The outer end of a belt drive's cross shaft needs a bearing close to its pulley, and the nearest solid support is centred 22 mm in front of the shaft. This piece bridges that distance. It holds a 16 x 5 mm ball bearing for the 8 mm shaft, open towards the pulley, whose belt runs 12 mm inboard of the bearing's face and pulls rearwards with about 100 N. The support offers an upright face 20 mm wide, 8 mm outboard of the bearing's inboard face, with two M5 threads on its centre line, 10 mm above and below the shaft's height. The shaft ends 1 mm beyond the bearing. Each robot has two, so 300 are made a year.

A plate that fills the 8 mm between the bearing's inboard face and the support needs no spacer and no bend. I mill it from 6061, 44 x 32 x 8 mm, with the outline, seat and holes cut in one setup, so the seat is square to the face.

The seat is 15.99 mm in diameter and 5 mm deep, a light press on the outer ring. Behind it a 3 mm shoulder with a 13.5 mm hole stops the outer ring and leaves the inner ring and the shaft's end free.

The belt pulls along the plate. Across the bearing the section is 16 x 5 + 18.5 x 3 = 135.5 mm², so 100 N gives under 1 MPa of direct stress. The belt runs 12 mm inboard of the plate's face, 16.1 mm from the middle of this section. If the plate had to take that whole offset, 1610 N mm on a section modulus of 177 mm³ would add about 9 MPa of bending, still little for 6061. The thickness comes from the bearing and its shoulder, not from strength.

Two 5.5 mm holes take the M5 screws. The plate is the same on either side of its centre line, so one version serves both ends of the drive.

The model, in FreeCAD:

```python
"""Bearing plate. Reaches back from a front support, and bears a cross shaft beside its pulley.

Drawn lying flat: the origin is on the shaft's axis at the bearing's inboard face, x runs to the front, y along the height, and z (UP) outboard.
"""

import FreeCAD as App
import Part
from FreeCAD import Vector

UP = Vector(0, 0, 1)
CLEAR = {2: 2.4, 2.5: 2.9, 3: 3.4, 4: 4.5, 5: 5.5}
LEAD_IN = 0.4
TIGHT = 0.01  # interference of a bearing in its housing
DEPTH = 520
FRONT_Y = DEPTH - 14
SUPPORT_T = 20
SUPPORT_EAR = 8
CROSS_Y = 484
BEARING_D, BEARING_W, BEARING_PLATE_H, BEARING_PLATE_HOLES = 16, 5, 32, (-10, 10)  # 688 bearings


def drilled(shape, spots, way, d, depth, mouth=0):
    """Holes, with a 90 degree countersink out to the diameter mouth."""
    for spot in spots:
        shape = shape.cut(Part.makeCylinder(d / 2, depth, Vector(*spot), way))
        if mouth:
            shape = shape.cut(Part.makeCone(mouth / 2, d / 2, (mouth - d) / 2, Vector(*spot), way))
    return shape


def seat(shape, spots, way, d, depth):
    """Bores that fit, with a lead-in."""
    return drilled(shape, spots, way, d, depth, d + 2 * LEAD_IN)


reach = FRONT_Y - CROSS_Y
length = reach + SUPPORT_T / 2 + BEARING_D / 2 + 4
plate = Part.makeBox(length, BEARING_PLATE_H, SUPPORT_EAR,
                     Vector(reach + SUPPORT_T / 2 - length, -BEARING_PLATE_H / 2, 0))
plate = plate.makeFillet(3, [e for e in plate.Edges if e.BoundBox.ZLength > SUPPORT_EAR / 2])
plate = seat(plate, [(0, 0, 0)], UP, BEARING_D - TIGHT, BEARING_W)
plate = drilled(plate, [(0, 0, 0)], UP, 13.5, SUPPORT_EAR)
plate = drilled(plate, [(reach, y, 0) for y in BEARING_PLATE_HOLES], UP, CLEAR[5], SUPPORT_EAR)

result = plate
Part.show(result)
```
